- Carries the bearing on the free side of a robot's wrist, in one cheek of the forearm's fork.
- Datum: the seat in the cheek, square to the wrist's axis; inward is toward the wrist.
- Cheek: bore 85.04 mm inward of the seat, through to 6.7 mm; outward a pocket 102.5 across and 5 deep. Six M4 threads on a circle of 94.
- Bearing 6807 (35 x 47 x 7): it must sit from 6 to 13 mm inward.
- Wrist: a flange 65 mm across turns from 14 mm inward, in a recess 70 mm wide. A hub of 34 mm passes out through the piece.
- A belt runs 4 mm outside the pocket, within 18 mm of the centre line; beside it, up to 4 mm may stand out of the pocket. The belt's cover needs one M3 thread on the same circle, between two of the screws.
- Load on the bearing: 0.6 kN steady, 3 kN in short peaks.
- 120 a year.

The bearing has to run true to the cheek's bore, so its seat and the pilot are turned in one chucking. 6061-T6 is strong enough: 3 kN on 47 x 7 mm is only 9 MPa.

The flange is 102 mm across and 5 mm thick, which fills the pocket flush. Only the screw heads stand out, by 4 mm, and they lie beside the belt. The pilot is 84.96 mm, with 0.08 mm of play, and 6 mm long. Beyond it a collar of 60 mm reaches in to 13 mm. It enters the wrist's recess with 5 mm of space round it and stops 1 mm short of the turning flange.

The bearing is pressed into this collar from the wrist's side, in a seat 0.02 mm under its size, against a shoulder with a 44 mm bore. That bore lets the 34 mm hub through with 5 mm all round. Six clearance holes and the M3 thread lie on the 94 mm circle.

CAD program (FreeCAD, mm):

```python
"""Bearing cap; z runs from the cheek's seat outward, so inward is negative."""

import math
import FreeCAD as App
import Part
from FreeCAD import Vector


def circle_of(pcd, count, start=0):
    """Centres of a bolt circle."""
    turns = [math.radians(start + 360 * k / count) for k in range(count)]
    return [(pcd / 2 * math.cos(t), pcd / 2 * math.sin(t)) for t in turns]


CLEAR = {3: 3.4, 4: 4.5, 5: 5.5, 6: 6.6, 8: 9, 10: 11, 12: 13.5, 16: 18}
LEAD = 0.5  # lead-in chamfers
PLAY, WIDE_PLAY = 0.04, 0.08  # of a pilot in its seat, and of a large one
SNUG = 0.02  # of a large bearing's outer ring
WAVE_D = 85
FORE_HALF = 58
CHEEK_SEAT = 53
CAP_D, CAP_BOLTS, CAP_COVER_BOLT = 102, circle_of(94, 6, 30), [(47, 0)]  # flange, its screws and the thread for the belt's cover
SUPPORT = (35, 47, 7)
SUPPORT_Y = 40


def broken(points, edge=LEAD):
    """A counter-clockwise (radius, z) contour with its square outside corners chamfered."""
    out = []
    for before, here, after in zip(points[-1:] + points, points, points[1:] + points[:1]):
        corner = Vector(here[0], here[1], 0)
        back = Vector(before[0], before[1], 0) - corner
        on = Vector(after[0], after[1], 0) - corner
        square = abs(back.dot(on)) < 1e-6 and on.cross(back).z > 0 and min(back.Length, on.Length) > 2.1 * edge
        if square:
            for v in (back, on):
                p = corner + v * (edge / v.Length)
                out.append((p.x, p.y))
        else:
            out.append(here)
    return out


def lathed(points, edge=LEAD):
    """Revolves a counter-clockwise (radius, z) contour about the z axis."""
    contour = [Vector(r, 0, z) for r, z in broken(points, edge)]
    face = Part.Face(Part.makePolygon(contour + contour[:1]))
    return face.revolve(Vector(0, 0, 0), Vector(0, 0, 1), 360)


def bored(d, depth, spots):
    """Cutters for through bores, standing on the cheek's seat."""
    return [Part.makeCylinder(d / 2, depth, Vector(x, y, 0)) for x, y in spots]


CAP_T = FORE_HALF - CHEEK_SEAT
CAP_IN = SUPPORT_Y - CHEEK_SEAT
CAP_RIM = [(CAP_D / 2, 0), (CAP_D / 2, CAP_T)]
CAP_R = (WAVE_D + PLAY - WIDE_PLAY) / 2
BEARING_CAP = [((SUPPORT[1] - SNUG) / 2, CAP_IN), (30, CAP_IN), (30, CAP_IN + SUPPORT[2]), (CAP_R, CAP_IN + SUPPORT[2]), (CAP_R, 0), *CAP_RIM, (22, CAP_T),
               (22, CAP_IN + SUPPORT[2]), ((SUPPORT[1] - SNUG) / 2, CAP_IN + SUPPORT[2])]


def cap_holes():
    return bored(CLEAR[4], CAP_T, CAP_BOLTS) + bored(3, CAP_T, CAP_COVER_BOLT)


cap = lathed(BEARING_CAP)
for hole in cap_holes():
    cap = cap.cut(hole)

result = cap
Part.show(result)
```
